- Foot of a 20 kg robot arm; it carries the turning arm and houses its cables.
- Datum: vertical axis at floor level; +x is the rear.
- Floor: four M16 anchors on a 320 mm square.
- Above: a reducer's fixed ring, Ø150, seats at z = 148. It has nine M10 threads on Ø116, the first at +x, and an 8 mm pin hole opposite.
- A Ø48 cable tube on the axis has a Ø64 collar, seated at z = 144.
- The turret's Ø240 skirt turns above z = 160. Its dog, 30 wide and reaching radius 160, must meet a Ø30 × 15 buffer when it has turned 162° either way from the front, at radius 138 and z = 178.
- Rear: a 212 × 152 connector plate at x = 267, centred at z = 106. Below: a Ø363 closing plate.
- +y side: a 90 × 116 hatch over the encoders' batteries, centred at x = 209, z = 98.
- Old grease leaves the reducer by a Ø6 hole at x = 27, y = 36, and the base by an M10 × 1 plug on the +y side.
- Loads: 3500 Nm tilting, 1080 Nm about the axis; 860 J when the dog hits a buffer at full speed and reach.
- Dust and splash, IP54. 500 a year.

The base has to pass 3500 Nm from a 150 mm ring to anchors 320 mm apart, about 5.5 kN on each of two anchors, or 7.7 kN on one when the arm reaches over a corner, and stay hollow for cables. A cone does both. I cast it in ductile iron in sand, on one core that leaves through the floor, the rear port and the axis. Walls are about 9 mm, but 6 mm under the hatch's seat. The hatch's M4 threads run through there, so its screws are set with sealing thread locker.

Under the reducer the metal is 22 mm thick, because nine M10 screws clamp there, and the tilt pulls on each with up to 13 kN. A rim 7 mm high centres the ring. The recess for the closing plate, and a 4 mm relief at front and rear, leave the base standing mainly on its four corners, around the anchors.

The rear box steps up behind the dog's path. A cast block there backs both buffers, so their studs don't take the blow. At full speed and reach it crushes the pad and ends on the block; the pad is then renewed and the castings are inspected. Machined faces carry about 3 mm of stock, and the casting is stress-relieved before milling and painted outside its fits.

The model, in CadQuery:

```python
"""Base."""

from math import ceil, cos, radians, sin, tan
import cadquery as cq

LEAD = 0.5  # lead-in chamfer
DRAFT = 1
STOCK = 3  # on cast faces that are machined
PRINT = 30  # length of a core print
PITCH = {3: 0.5, 4: 0.7, 5: 0.8, 6: 1, 8: 1.25, 10: 1.5, 12: 1.75}
CLEARANCE = {3: 3.4, 4: 4.5, 5: 5.5, 6: 6.6, 8: 9, 10: 11, 12: 13.5}
PIN_SHANK = (6, 9)  # diameter and length of the diamond pin's shank
PIN_LEAD = 0.3  # small, so that the pin's shoulder has a seat
LUG = 1
TOOTHED_WASHER = 0.6
GREASE_PLUG = 10
PLUG_PITCH = 1
PLUG_SPOT = 20
POINT = 0.3  # a 118 degree drill's point, in diameters
MARK, MARK_DEPTH = 3.175, 1.5  # each axis is at zero when a ground setting blade drops into the two slots that lie in one plane across its joint


def upright(x=0, y=0):
    """The frame of an axis along z."""
    return cq.Plane((x, y, 0), (1, 0, 0), (0, 0, 1))


def across(x=0, z=0):
    """The frame of an axis along y."""
    return cq.Plane((x, 0, z), (1, 0, 0), (0, 1, 0))


def along(y=0, z=0):
    """The frame of an axis along x."""
    return cq.Plane((0, y, z), (0, 1, 0), (1, 0, 0))


def polar(radius, angle):
    return radius * cos(radians(angle)), radius * sin(radians(angle))


def circle(diameter, count, start=0):
    """The places on a pitch circle."""
    return [polar(diameter / 2, start + 360 * k / count) for k in range(count)]


def corners(u, v):
    """Four places, u and v to each side."""
    return [(u, v), (-u, v), (-u, -v), (u, -v)]


CENTRE = [(0, 0)]


def eased(points):
    """The corners (u, v, r) of an outline, as (start, middle, end) of each: r > 0 rounds it."""
    out = []
    for before, here, after in zip(points[-1:] + points[:-1], points, points[1:] + points[:1]):
        p, r = cq.Vector(*here[:2]), here[2] if len(here) > 2 else 0
        if not r:
            out.append((here[:2], None, here[:2]))
            continue
        a = (cq.Vector(*before[:2]) - p).normalized()
        b = (cq.Vector(*after[:2]) - p).normalized()
        half = a.getAngle(b) / 2
        back = r / tan(half)
        turn = (p + a * back, p + (a + b).normalized() * (r / sin(half) - r), p + b * back)
        out.append(tuple((q.x, q.y) for q in turn))
    return out


def outline(points, work):
    """A closed wire through corners, which may be rounded."""
    turns = eased(points)
    work = work.moveTo(*turns[-1][2])
    for start, middle, end in turns:
        work = work.lineTo(*start)
        if middle is not None:
            work = work.threePointArc(middle, end)
    return work.close()


def box(u0, u1, v0, v1, r=0):
    """The corners of a rectangle."""
    return [(u0, v0, r), (u1, v0, r), (u1, v1, r), (u0, v1, r)]


def turned(profile, axis):
    """A body of revolution through corners (diameter, height)."""
    half = cq.Workplane(cq.Plane(axis.origin, axis.xDir, axis.yDir * -1))
    return outline([(d / 2, z, *r) for d, z, *r in profile], half).revolve(360, (0, 0, 0), (0, 1, 0))


def prism(points, plane, start, end, taper=0):
    """An outline drawn along a plane's normal, from one height to another."""
    return outline(points, cq.Workplane(plane).workplane(offset=start)).extrude(end - start, taper=taper)


def drill(axis, spots, d, mouth, end, kind="drill", pitch=0, lead=0, above=0.01):
    """Holes as the tools leave them, from the height mouth to the height end. kind: drill, tap or ream; pitch: a thread's, if it isn't the coarse one; lead: a chamfer at the mouth; above: how far the cut begins over the mouth."""
    out, depth = (1 if mouth > end else -1), abs(mouth - end)
    pilot, bottom = d, depth
    if kind == "tap":
        pitch = pitch or PITCH[d]
        pilot, bottom = round(d - pitch + 0.01, 1), depth + 3 * pitch
    elif kind == "ream":
        pilot, bottom = d - 0.2, depth + 1.5
    rim = [(d + 2 * lead, above), (d, -lead)] if lead else [(d, above)]
    wall = [(d, -depth), (pilot, -depth)] if pilot < d else []
    profile = [(0, above), *rim, *wall, (pilot, -bottom), (0, -bottom - POINT * pilot)]
    cutter = turned([(w, mouth + out * h) for w, h in profile], upright()).val()
    return cq.Workplane(axis).pushPoints(spots).eachpoint(lambda place: cutter.moved(place), True)


def tapped(axis, spots, size, length, head, split):
    """The threads of a set of socket screws: their heads bear at the height head, and the tapped piece begins at the height split."""
    out = 1 if head > split else -1
    return drill(axis, spots, size, split, head - out * (length + max(2, ceil(1.5 * PITCH[size]))), "tap")


def bore(axis, d, mouth, floor, lead=LEAD, above=0.01):
    """A round recess with its lead-in, from the height mouth to the height floor."""
    out = 1 if mouth > floor else -1
    rim = [(d + 2 * lead, mouth + out * above)]
    if lead:
        rim += [(d + 2 * lead, mouth), (d, mouth - out * lead)]
    return turned([(0, mouth + out * above), *rim, (d, floor), (0, floor)], axis)


PLATE, PLATE_TOP, FOOT_WIDTH, FOOT_RELIEF = 380, 27, 80, 4
CONE_FOOT, CONE_HEAD, CONE_TOP, BASE_WALL = 370, 274, 148, 9
BOX_WIDTH, BOX_REAR, BOX_BOTTOM, BOX_TOP, BOX_STEP = 252, 267, 20, 200, (148, 200)
BASE_BOSS, BASE_BOSS_TOP, BASE_CEILING = 176, 155, 126
PORT_SIZE, PORT_HEIGHT = (176, 116), 106  # the opening behind the connector plate
FLOOR_BOLTS = corners(160, 160)  # M16 anchors on a square of 320
FLOOR_PINS = [(-132, -174), (-132, 174)]
EDGE_ROW = 11
DOG_REACH, DOG_WIDTH = 160, 30
J1_STOP, J1_STOP_ANGLE = 28, 18  # the block's width at the box's step; the dog meets a buffer so many degrees from the rear
J1_BUFFER_HEIGHT = 15
J1_BUFFER_AT = (138, 178)
J1_STUD = (6, 10)


def stop_flank(radius, z):
    """A place (x, y) on the flank of the J1 stop, which lies parallel to the dog that meets it."""
    back = DOG_WIDTH / 2 + J1_BUFFER_HEIGHT + (z - J1_BUFFER_AT[1]) * tan(radians(DRAFT))
    c, s = polar(1, J1_STOP_ANGLE)
    return radius * c + back * s, radius * s - back * c


def j1_stud_hole(side):
    x, y = stop_flank(*J1_BUFFER_AT)
    c, s = polar(1, J1_STOP_ANGLE)
    level, rise = polar(1, DRAFT)
    axis = cq.Plane((x, side * y, J1_BUFFER_AT[1]), (c, side * s, 0), (-s * level, side * c * level, rise))
    return drill(axis, CENTRE, J1_STUD[0], 0, -J1_STUD[1] - 1.5, "tap")


J1_CARRIER = 150
J1_SEAL = (48, 62, 8)
J1_TUBE_COLLAR = 64
DRAIN_AT = (27, 36)
DRAIN_HEIGHT = 135
DRAIN_AXIS, DRAIN_FACE = across(DRAIN_AT[0], DRAIN_HEIGHT), CONE_HEAD / 2 - 3
CONNECTOR_SHEET, GASKET = 6.35, 0.8
FLOOR_PLATE = 363
FLOOR_SHEET = 6.35
FLOOR_RECESS = 12
FLOOR_PLATE_TOP = FLOOR_RECESS - GASKET
HATCH_AXIS, HATCH_FACE, HATCH_SHEET = across(209, 98), 122, 2.28  # the encoders' cells lie behind a hatch in the +y side of the box
HATCH_OPENING = box(-33, 33, -46, 46, 10)
HATCH_BED = box(-46, 46, -59, 59, 10)


def base_body():
    slope = (CONE_FOOT - CONE_HEAD) / (CONE_TOP - PLATE_TOP)
    flare = slope * (PLATE_TOP - BOX_BOTTOM)
    cone = turned(
        [
            (0, BOX_BOTTOM),
            (CONE_FOOT + flare, BOX_BOTTOM),
            (CONE_HEAD, CONE_TOP, 5),
            (BASE_BOSS + 2, CONE_TOP),
            (BASE_BOSS, BASE_BOSS_TOP + STOCK),
            (0, BASE_BOSS_TOP + STOCK),
        ],
        upright(),
    )

    step = [(0, CONE_TOP), (BOX_STEP[0], CONE_TOP, 8), (BOX_STEP[1] + 1, BOX_TOP + 1), (0, BOX_TOP + 1)]
    rear_box = (
        prism(box(20, BOX_REAR + 4.5, -BOX_WIDTH / 2, BOX_WIDTH / 2, 4), "XY", BOX_BOTTOM, BOX_TOP, DRAFT)
        .cut(prism(step, "XZ", -BOX_WIDTH, BOX_WIDTH))
        .edges()
        .filter(lambda e: abs(e.Center().y) > 100 and e.Center().z > CONE_TOP - 1 and 30 < e.Center().x < BOX_REAR - 5)
        .fillet(3)
    )
    part = cone.union(rear_box).edges().filter(lambda e: e.geomType() == "HYPERBOLA").fillet(12)

    outer, relief = box(-PLATE / 2, PLATE / 2, -PLATE / 2, PLATE / 2, 5), PLATE / 2 - FOOT_WIDTH
    downward = cq.Plane((0, 0, 0), (1, 0, 0), (0, 0, -1))
    channel = [(-relief - 1, -STOCK - 1), (relief + 1, -STOCK - 1), (relief, FOOT_RELIEF), (-relief, FOOT_RELIEF)]
    plate = (
        prism(outer, "XY", BOX_BOTTOM, PLATE_TOP, DRAFT)
        .union(prism(outer, downward, -BOX_BOTTOM, STOCK, DRAFT))
        .cut(prism(channel, "YZ", -PLATE, PLATE))
    )

    def at_foot(edge):
        """Where cone and box stand on the plate, inside the plate's rim."""
        p = edge.positionAt(0.5)
        return abs(p.z - PLATE_TOP) < 0.1 and max(abs(p.x), abs(p.y)) < PLATE / 2 - 3

    part = part.union(plate).edges().filter(at_foot).fillet(5)

    nose, belly = (stop_flank(radius, CONE_TOP - 1) for radius in (120, DOG_REACH))
    flank = [(*nose, 3), (*belly, 20), (BOX_STEP[1] + 3, J1_STOP / 2, 0)]
    stop = [(x, -y, r) for x, y, r in flank] + flank[::-1]
    return part.union(prism(stop, "XY", CONE_TOP - 1, BOX_TOP - 2, DRAFT))  # the stop of J1


def base_rooms():
    """The inside of cone and box, open to the floor, to the rear and up the J1 axis."""
    slope = (CONE_FOOT - CONE_HEAD) / (CONE_TOP - PLATE_TOP)
    foot, roof = CONE_FOOT - 2.2 * BASE_WALL - 10, CONE_TOP - BASE_WALL - 1
    cone = turned(
        [
            (0, -PRINT),
            (foot, -PRINT),
            (foot, PLATE_TOP + 10 / slope, 12),
            (CONE_HEAD - 2.2 * BASE_WALL + 10 * slope, roof, 8),
            (BASE_BOSS, roof, 8),
            (BASE_BOSS - 24, BASE_CEILING - 2, 4),
            (J1_SEAL[0] - 2 * STOCK, BASE_CEILING - 2),
            (J1_SEAL[0] - 2 * STOCK, BASE_BOSS_TOP + PRINT),
            (0, BASE_BOSS_TOP + PRINT),
        ],
        upright(),
    )
    half, back = BOX_WIDTH / 2 - BASE_WALL - 1, BOX_REAR - 15
    room = [
        (90, BOX_BOTTOM + BASE_WALL),
        (back, BOX_BOTTOM + BASE_WALL, 5),
        (back, BOX_TOP - BASE_WALL, 5),
        (BOX_STEP[1] + 4, BOX_TOP - BASE_WALL, 5),
        (BOX_STEP[0] + 3, roof, 12),
        (90, roof),
    ]
    port = box(-PORT_SIZE[0] / 2, PORT_SIZE[0] / 2, -PORT_SIZE[1] / 2, PORT_SIZE[1] / 2, 10)
    rib = box(DRAIN_AT[0] - 13, DRAIN_AT[0] + 13, DRAIN_HEIGHT - 12, CONE_TOP, 4)
    return (
        cone.union(prism(room, "XZ", -half, half))
        .union(prism(port, along(0, PORT_HEIGHT), back - 5, BOX_REAR + PRINT))
        .cut(prism(rib, "XZ", -72, -CONE_FOOT / 2))  # rib round the drain
    )


def make_base():
    part = base_body().cut(base_rooms())
    part = part.intersect(prism(box(-PLATE, BOX_REAR, -PLATE, PLATE), "XY", 0, BOX_TOP + 1))

    seats = [
        bore(upright(), BASE_BOSS + 6, BASE_BOSS_TOP + STOCK + 1, BASE_BOSS_TOP, 0),
        bore(upright(), J1_CARRIER, BASE_BOSS_TOP, CONE_TOP),
        bore(upright(), J1_TUBE_COLLAR + 0.4, CONE_TOP, CONE_TOP - 4),
        bore(upright(), J1_SEAL[0], CONE_TOP - 4, BASE_CEILING - STOCK - 1),
        bore(upright(), 140, BASE_CEILING - STOCK, BASE_CEILING, 0),
        bore(upright(), FLOOR_PLATE + 1, 0, FLOOR_RECESS, 0),
        *(bore(upright(x, y), 32, PLATE_TOP + 1, PLATE_TOP - 2, 0) for x, y in FLOOR_BOLTS),
        bore(DRAIN_AXIS, PLUG_SPOT, DRAIN_FACE + 12, DRAIN_FACE, 0),
    ]
    for seat in seats:
        part = part.cut(seat)

    edge, port = across(0, EDGE_ROW), along(0, PORT_HEIGHT)
    shank, length = PIN_SHANK
    holes = [
        drill(upright(), FLOOR_BOLTS, 18, PLATE_TOP, -1),
        drill(upright(), FLOOR_PINS, 10, PLATE_TOP, -1, "ream"),
        drill(edge, [(-130, 0), (130, 0)], 8, -PLATE / 2, -PLATE / 2 + 7),  # they end short of the floor pin hole
        drill(edge, [(x, 0) for x in (-110, -90, -70, 70, 90, 110, 150)], 5, -PLATE / 2, -PLATE / 2 + 10, "tap"),
        drill(upright(), circle(116, 9), CLEARANCE[10], BASE_CEILING, CONE_TOP + 0.5),
        drill(upright(), [polar(58, 180)], shank, CONE_TOP, CONE_TOP - length - 0.5, "ream", lead=PIN_LEAD),
        j1_stud_hole(-1),
        j1_stud_hole(1),
        tapped(port, [*corners(98, 68), (0, 68), (0, -68)], 5, 14, BOX_REAR + GASKET + CONNECTOR_SHEET, BOX_REAR),
        tapped(upright(), circle(352, 8, 22.5), 4, 14, FLOOR_PLATE_TOP - FLOOR_SHEET, FLOOR_RECESS),
        # the screw that holds a bonding wire's lug and a toothed washer on bare metal
        tapped(upright(*polar(38, 20)), CENTRE, 5, 8, BASE_CEILING - LUG - TOOTHED_WASHER, BASE_CEILING),
    ]
    for hole in holes:
        part = part.cut(hole)

    part = part.cut(prism(HATCH_BED, HATCH_AXIS, HATCH_FACE, BOX_WIDTH / 2 + 1))
    part = part.cut(prism(HATCH_OPENING, HATCH_AXIS, HATCH_FACE - BASE_WALL, HATCH_FACE + 1))
    hatch_spots = [*corners(39, 36), (0, 52), (0, -52)]
    part = part.cut(tapped(HATCH_AXIS, hatch_spots, 4, 10, HATCH_FACE + GASKET + HATCH_SHEET, HATCH_FACE))

    part = part.cut(drill(DRAIN_AXIS, CENTRE, GREASE_PLUG - PLUG_PITCH, DRAIN_FACE, DRAIN_AT[1] - 3))
    part = part.cut(drill(DRAIN_AXIS, CENTRE, GREASE_PLUG, DRAIN_FACE, CONE_HEAD / 2 - 14, "tap", PLUG_PITCH))
    part = part.cut(drill(upright(*DRAIN_AT), CENTRE, 6, CONE_TOP, DRAIN_HEIGHT))

    mark = (
        cq.Workplane("XY", origin=(0, 128, CONE_TOP - MARK_DEPTH))
        .slot2D(24 + MARK, MARK, 90)
        .extrude(2 * MARK)
    )
    return part.cut(mark)


result = make_base()
```
